Each lower shelf of a serving robot is laid on a support at its front and another at its rear, and lifts off for cleaning. Design that support; 8,000 are needed a year. Measure out from the face of the robot's frame and down from the underside of the shelf's metal rails. The frame has M4 threads 14 mm down, 50 mm either side of the middle. A plastic face hides the frame, with only 4 mm between the two, and what carries the shelf must pass through openings 21.4 mm wide and 4.8 high, 50 mm either side, whose upper edge lies 0.6 mm above the rails' underside. The shelf's metal rails start 17 mm out and have an M4 thread from below at 25 mm. The plastic skin under them is cut away 21 mm wide, up to 34.5 mm out. If the weight shifts to one end, each side of that support carries 62 N.

There are 4 mm behind the plastic face, so the support is 3 mm steel sheet with countersunk screws. A strip 120 mm wide lies flat on the frame, and two tongues 20 mm wide fold out from it through the openings.

Each tongue reaches 34 mm, which gives the rail 17 mm to lie on. If the load sits at the tip, it bends the strip hardest just under the bend, with a lever of 32.5 mm: 62 × 32.5 / 30 = 67 MPa, under a third of S235's yield. Both tongues lie on one bend line and are folded in one stroke, so they come out level with each other.

The hole for the shelf's screw is 5.5 mm, to take up the scatter of the bends at both ends of the shelf. Between the tongues the strip is cut 9 mm lower. Powder coat protects it from spills.

The part in build123d (millimetres):

```python
"""Shelf ledge, drawn on its back: z runs out from the frame, and y up from the rails' underside."""

import math
from build123d import *

THIN_WALL = 2.5
K_FACTOR = 0.38
CLEAR = {2: 2.4, 2.5: 2.9, 3: 3.4, 4: 4.5, 5: 5.5, 6: 6.6}
Z = Vector(0, 0, 1)
SIDES = FRONT, REAR = -1, 1
FACE_Y = {FRONT: -205, REAR: 217}  # the dark faces toward the shelves
UPRIGHT_X = 50
POCKET_DEPTH = 4.5
FRAME_Y = {end: FACE_Y[end] + end * (POCKET_DEPTH + THIN_WALL) for end in SIDES}
SHELF_Y = 6
BAR = (20, 8)
LEDGE_T, LEDGE_LEG, LEDGE_REACH, LEDGE_SCREW, SHELF_SCREW_Y = 3, 25, 34, 14, 193
CUT = Mode.SUBTRACT


def mirrored(points):
    """The other half of an outline, running back."""
    return [(-x, y) for x, y in reversed(points)]


def slab(x=(-300, 300), y=(-350, 350), z=(0, 1300)):
    (x0, x1), (y0, y1), (z0, z1) = sorted(x), sorted(y), sorted(z)
    return Solid.make_box(x1 - x0, y1 - y0, z1 - z0, Plane((x0, y0, z0)))


def drilled(at, way, d, depth, **more):
    return {"at": Vector(at), "along": way, "d": d, "depth": depth + 0.3 * d + 0.5, **more}


def hole_body(hole):
    r, depth = hole.get("ream", hole["d"]) / 2, hole["depth"]
    side = [(r, -1), (r, depth - 0.6 * r), (0, depth)]
    if "tap" in hole:
        side[:1] = [(hole["tap"] / 2, -1), (hole["tap"] / 2, hole["tap_depth"]), (r, hole["tap_depth"])]
    if "countersink" in hole:
        side[:1] = [(hole["countersink"] / 2, -1), (hole["countersink"] / 2, 0), (r, hole["countersink"] / 2 - r)]
    half = Face(Wire.make_polygon([(x, 0, z) for x, z in [(0, -1), *side]]))
    return Plane(hole["at"], z_dir=hole["along"]).location * Solid.revolve(half, 360, Axis.Z)


def drill(holes):
    if holes:
        add([hole_body(hole) for hole in holes], mode=CUT)


def pierce(points, d):
    with Locations(*points):
        Circle(d / 2, mode=CUT)


def deduction(t, angle=90):
    """What a bend of radius t takes off the sum of its outside sizes."""
    return 4 * t * math.tan(math.radians(angle / 2)) - math.radians(angle) * t * (1 + K_FACTOR)


def fold(blank, t, bends=()):
    """Folds a blank, with an inside radius of t. Bends are listed from the free ends inward; what lies left of the line turns."""
    part = Solid.extrude(blank.face(), Z * t)
    for start, end, angle in bends:
        along, allowance = Vector(end) - Vector(start), math.radians(abs(angle)) * t * (1 + K_FACTOR)
        zone = Plane(Vector(start) - Z.cross(along.normalized()) * allowance / 2, x_dir=along, z_dir=Z)
        halves = part.cut(zone.location * slab((-0.01, along.length + 0.01), (0, allowance), (-0.01, t + 0.01))).solids()
        flange, rest = halves.sort_by(lambda s: s.distance_to(zone.from_local_coords((along.length / 2, allowance, t / 2))))
        hinge = Axis(zone.from_local_coords((0, 0, 2 * t if angle > 0 else -t)), along * math.copysign(1, angle))
        section = zone.location * Face(Wire.make_polygon([(0, 0, 0), (along.length, 0, 0), (along.length, 0, t), (0, 0, t)]))
        part = rest.fuse(Solid.revolve(section, abs(angle), hinge), flange.translate(-zone.y_dir * allowance).rotate(hinge, abs(angle)))
    return part


def on_rails(*ys):
    return [(s * UPRIGHT_X, y) for s in SIDES for y in ys]


def shelf_ledge_blank():
    """A plate on the frame, with two tongues that a lower shelf is laid on."""
    less, half = deduction(LEDGE_T), UPRIGHT_X + BAR[0] / 2
    with BuildSketch() as blank:
        add(outlined([(half, -LEDGE_LEG), (half, LEDGE_REACH - less), (half - BAR[0], LEDGE_REACH - less), (half - BAR[0], -3 * LEDGE_T)], 2))
        pierce(on_rails(SHELF_Y - FRAME_Y[FRONT] - SHELF_SCREW_Y - less), CLEAR[4] + 1)
    return blank.sketch, LEDGE_T, [((x - BAR[0] / 2, -less / 2), (x + BAR[0] / 2, -less / 2), 90) for x, _ in on_rails(0)]


LEDGE_HOLES = [drilled((*p, LEDGE_T), -Z, CLEAR[4], LEDGE_T, countersink=8.96) for p in on_rails(-LEDGE_SCREW)]


def outlined(half, radius):
    """A plate's outline from its right half, with round corners."""
    with BuildSketch() as plate:
        Polygon(*half, *mirrored(half), align=None)
        fillet(plate.vertices(), radius)
    return plate.sketch


blank = shelf_ledge_blank()
holes = LEDGE_HOLES

with BuildPart() as piece:
    add(fold(*blank))
    drill(holes)

result = piece.part
```
